Fifteen of these, on one pierced first sheet, form the 5.6 mm high core of a small motor, so 300,000 a year are needed. The core slides on a 9.52 mm tube with a flat 4.56 mm from the axis at 90°, and stands still inside fourteen turning magnets 3.4 mm wide, whose faces lie on an 18.8 mm circle and whose field alternates in the core at up to 93 Hz. It must carry twelve coils of 34 turns of 0.2 mm wire over a 0.1 mm coating, laid by a 0.6 mm wire guide, share a peak torque of 0.06 N m, and register on the first sheet's four 0.5 mm holes, which lie at 45, 135, 225 and 315° on an 11.2 mm circle.

At 93 Hz solid steel would still heat from eddy currents, so the core is split into 0.35 mm sheets of M270-35A with an insulating film. At 300,000 a year a progressive die pays.

The outside is 18.4 mm, for a 0.2 mm air gap. Twelve teeth, 1.6 mm wide, carry the coils. A tooth's flux divides between two directions in the yoke, so the yoke needs half that width, 0.8 mm; it has at least 0.86.

Slot mouths are 1.0 mm. The coating leaves 0.8, which gives the wire guide 0.1 on each side.

The bore is 9.6 mm with a flat at 4.6, so the sheet slides over the tube in one angular position with room for adhesive.

Four half-sheared pegs, 0.5 mm across and 0.2 high, nest in the sheet before. They stand at the tooth roots, where the metal is widest, and hold the stack together until it is coated.

CAD program (CadQuery, mm):

```python
"""Stator sheet. One lamination, pegs up"""

from math import cos, radians, sin, sqrt, tan
import cadquery as cq

TEETH = 12
SHEET_T = 0.35
STATOR_D = 18.4
STATOR_BORE = 9.6
STATOR_FLAT = 4.6  # from the axis; clocks the stack
TOOTH_W = 1.6
TOOTH_ROOT = 5.6  # from the axis
TOOTH_SHOE = 8.6  # from the axis to the back of the pole shoe
SLOT_MOUTH = 1  # 0.8 when coated, for the winder's needle of 0.6
TOOTH_PITCH = 360 / TEETH
INTERLOCKS = 4  # half-sheared pegs that nest in the next sheet
INTERLOCK_CIRCLE = 11.2  # inside the first turn
INTERLOCK_D = 0.5
INTERLOCK_H = 0.2


def polar(r, angle):
    return r * cos(radians(angle)), r * sin(radians(angle))


INTERLOCK_PLACES = [polar(INTERLOCK_CIRCLE / 2, 45 + k * 360 / INTERLOCKS) for k in range(INTERLOCKS)]


def flatted_bore(d, flat):
    """A bore with a flat toward +y."""
    x = sqrt((d / 2) ** 2 - flat**2)
    return cq.Workplane("XY").moveTo(x, flat).threePointArc((0, -d / 2), (-x, flat)).close()


def slot_outline(coat=0):
    """Corners of the slot that lies along +x, inside a coat of that thickness."""
    half = radians(TOOTH_PITCH / 2)
    root, flank, shoe, mouth = TOOTH_ROOT + coat, TOOTH_W / 2 + coat, TOOTH_SHOE - coat, SLOT_MOUTH / 2 - coat
    side = [(r * cos(half) + flank * sin(half), r * sin(half) - flank * cos(half)) for r in (root, shoe)]
    side += [(shoe / cos(half) - mouth * tan(half), mouth), (STATOR_D / 2 + SHEET_T, mouth)]
    return [(root / cos(half), 0), *[(x, -y) for x, y in side], *side[::-1]]


def tooth_star(coat=0):
    """The stator without its bore."""
    slot = cq.Workplane("XY").polyline(slot_outline(coat)).close().extrude(SHEET_T).val()
    slots = cq.Workplane("XY").polarArray(0, 0, 360, TEETH).eachpoint(lambda loc: slot.moved(loc))
    return cq.Workplane("XY").circle(STATOR_D / 2).extrude(SHEET_T).cut(slots)


sheet = (
    tooth_star()
    .cut(flatted_bore(STATOR_BORE, STATOR_FLAT).extrude(SHEET_T))
    .pushPoints(INTERLOCK_PLACES)
    .circle(INTERLOCK_D / 2)
    .extrude(SHEET_T + INTERLOCK_H)
    .pushPoints(INTERLOCK_PLACES)
    .circle(INTERLOCK_D / 2)
    .cutBlind(INTERLOCK_H)
)

result = sheet
```
